We need a cooling fan for the rear of a 30 kW motor: 500 a year, turning at 3,500 rpm. It draws air through a grille and throws it outward, and the cover then turns the air forward along the motor's fins to carry off 2.5 kW. The phases may get swapped at first start, so it must blow in either direction of rotation.

Take the shaft's shoulder as zero. The seat behind it is 32 mm across, with a 6.35 mm square key, 25.4 mm long, centred at 16 mm and standing 2.85 mm proud. A circlip groove starts at 32.2 mm. The grille's inner face is at 47 mm, and the cover is at least 260 mm across inside. Air may be wet and dusty.

Either direction of rotation means straight radial blades: seven of them, on a 230 mm disc. The disc is on the motor's side and the blades face the grille. That leaves 15 mm to the grille and at least 15 mm to the cover all round.

Glass-filled polypropylene doesn't rust and is light. The rim runs at π x 0.23 x 3,500/60 = 42 m/s, which stresses a free ring by only 1,130 x 42² = 2 MPa.

It is injection moulded, so disc and hub walls are about 3.5 mm, the blades 2.6 mm at the root, and all of them have draft. A disc gate leaves no weld line in the hub, which matters because the hub is stretched. Its bore is finished to 31.9 mm, 0.1 mm tight, a strain of 0.3%. The hub thickens round the keyway and fills the 32 mm up to the circlip. A 1 mm chamfer leads it onto the shaft.

The part in CadQuery (millimetres):

```python
"""Fan."""

from math import radians, tan
import cadquery as cq

TAPER = 1.5
DRAFT = tan(radians(TAPER))
LEAD_IN = 1
KEY = 6.35
KEY_SUNK = 3.5
FAN_D = 230
FAN_L = 32
FAN_T = 3.5
FAN_SEAT_D = 32
FAN_TIGHT = 0.1
FAN_BLADES = 7


def block(length, width, corner, height, taper=TAPER):
    """A drafted block with round corners, on z = 0."""
    outline = cq.Sketch().rect(length, width).vertices().fillet(corner)
    return cq.Workplane("XY").placeSketch(outline).extrude(height, taper=taper)


def boss(diameter, height):
    return cq.Workplane(
        obj=cq.Solid.makeCone(diameter / 2 + DRAFT * height, diameter / 2, height)
    )


def keyway_top(seat):
    return seat / 2 - KEY_SUNK + KEY + 0.2


def fan_body():
    """The fan with its keyway, before the bore is cut; the hub is still solid here, which the moulding is not."""
    hub = FAN_SEAT_D / 2 + FAN_T
    blade = block(FAN_D / 2 - hub, 2.6, 1, FAN_L - 1, 0.6).val()
    blades = (
        cq.Workplane("XY")
        .polarArray((FAN_D / 2 + hub) / 2 - 2, 0, 360, FAN_BLADES)
        .eachpoint(lambda loc: blade.moved(loc))
    )
    fan = (
        boss(FAN_D, FAN_T)
        .union(boss(2 * hub - 1, FAN_L))
        .union(block(11, KEY + 2 * FAN_T, 3, FAN_L, 0.7).translate((hub - 2, 0, 0)))
        .union(blades)
    )
    # the foot of the hub and blades, without the rim
    fan = (
        fan.faces("|Z")
        .faces(">Z[1]")
        .edges()
        .filter(lambda e: e.Length() < FAN_D)
        .fillet(1)
    )
    # the keyway widens towards the top
    grow = FAN_L * tan(radians(0.6))
    top = keyway_top(FAN_SEAT_D)
    keyway = (
        cq.Workplane("XY")
        .rect(top, KEY + 0.1, centered=(False, True))
        .workplane(offset=FAN_L)
        .rect(top + grow, KEY + 0.1 + 2 * grow, centered=(False, True))
        .loft(ruled=True)
    )
    return fan.cut(keyway)


bore = (FAN_SEAT_D - FAN_TIGHT) / 2
result = (
    fan_body()
    .faces("<Z")
    .workplane(origin=(0, 0, 0))
    .cskHole(2 * bore, 2 * (bore + LEAD_IN), 90)
)
```
